An idler gear turns on a fixed axle in a grease-packed case; this part closes the axle's front end, holds it still and lets grease in. The datum is the axle's axis at the case's front face. A nose of 50.06 mm diameter stands 30 mm out of the face, with a grease channel opening in its end. The wall is 30 mm thick and has four M12 threads on a 125 mm circle, at 45° to the vertical. A round cover, 156 mm across, is centred 172.5 mm above. The axle may try to turn with 110 N m and to slide with 2 kN. Scale falls on the outside. The yearly number is six.

Holding the axle without a key means gripping its nose, so the blind seat is bored to 50 mm for a 0.06 mm press fit. The seat is 32 mm deep against a 30 mm nose. The 2 mm left over is a small chamber where grease from the central M10x1 nipple hole enters the axle's channel.

The part is turned from S355, 165 mm across and 45 thick, which leaves a 13 mm floor for the nipple's thread. It stays 12 mm clear of the cover above.

Four 13.5 mm holes are counterbored 20 mm wide and 15 deep. The screw heads are sunk out of the scale, with 30 mm of steel under them and 10 mm outside the counterbores. A 5 mm chamfer takes off the outer edge.

The model, in build123d:

```python
"""Idler cap."""

import math
from build123d import *

CLEAR = {5: 5.5, 6: 6.6, 8: 9, 10: 11, 12: 13.5, 16: 17.5, 20: 22}
NIPPLE_D = 10
IDLER_CAP = (165, 45)
IDLER_PCD = 125
IDLER_SEAT = (50, 32)
THROUGH = 2000


def polar(r, angle, centre=(0, 0)):
    return centre[0] + r * math.cos(math.radians(angle)), centre[1] + r * math.sin(math.radians(angle))


def bolt_circle(d, count, start=0, centre=(0, 0)):
    return [polar(d / 2, start + 360 * k / count, centre) for k in range(count)]


def anticlockwise(corners):
    area = sum(a[0] * b[1] - a[1] * b[0] for a, b in zip(corners, [*corners[1:], corners[0]]))
    return list(corners) if area > 0 else list(corners)[::-1]


def half_section(steps):
    """The sketch that a round piece is revolved from: corners (diameter, z), or (diameter, z, chamfer)."""
    with BuildSketch(Plane.XZ) as sketch:
        Polygon(*anticlockwise([(c[0] / 2, c[1]) for c in steps]), align=None)
        for d, z, size in (c for c in steps if len(c) == 3):
            chamfer(sketch.vertices().sort_by_distance((d / 2, z, 0))[0], size)
    return sketch.sketch


def holes(d, spots, plane=Plane.XY, depth=None):
    """Holes through, or so deep under the plane."""
    with Locations(*[plane.location * Pos(*spot) for spot in spots]):
        if depth:
            Cylinder(d / 2, depth, align=(Align.CENTER, Align.CENTER, Align.MAX), mode=Mode.SUBTRACT)
        else:
            Hole(d / 2, THROUGH)


def top(z):
    return Plane.XY.offset(z)


(d, t), (bore, depth) = IDLER_CAP, IDLER_SEAT
with BuildPart() as cap:
    revolve(half_section([(bore, 0, 1), (d, 0), (d, t, 5), (0, t), (0, depth), (bore, depth)]), Axis.Z)
    holes(CLEAR[12], bolt_circle(IDLER_PCD, 4, 45))
    holes(20, bolt_circle(IDLER_PCD, 4, 45), top(t), 15)
    holes(NIPPLE_D, [(0, 0)])

result = cap.part
```
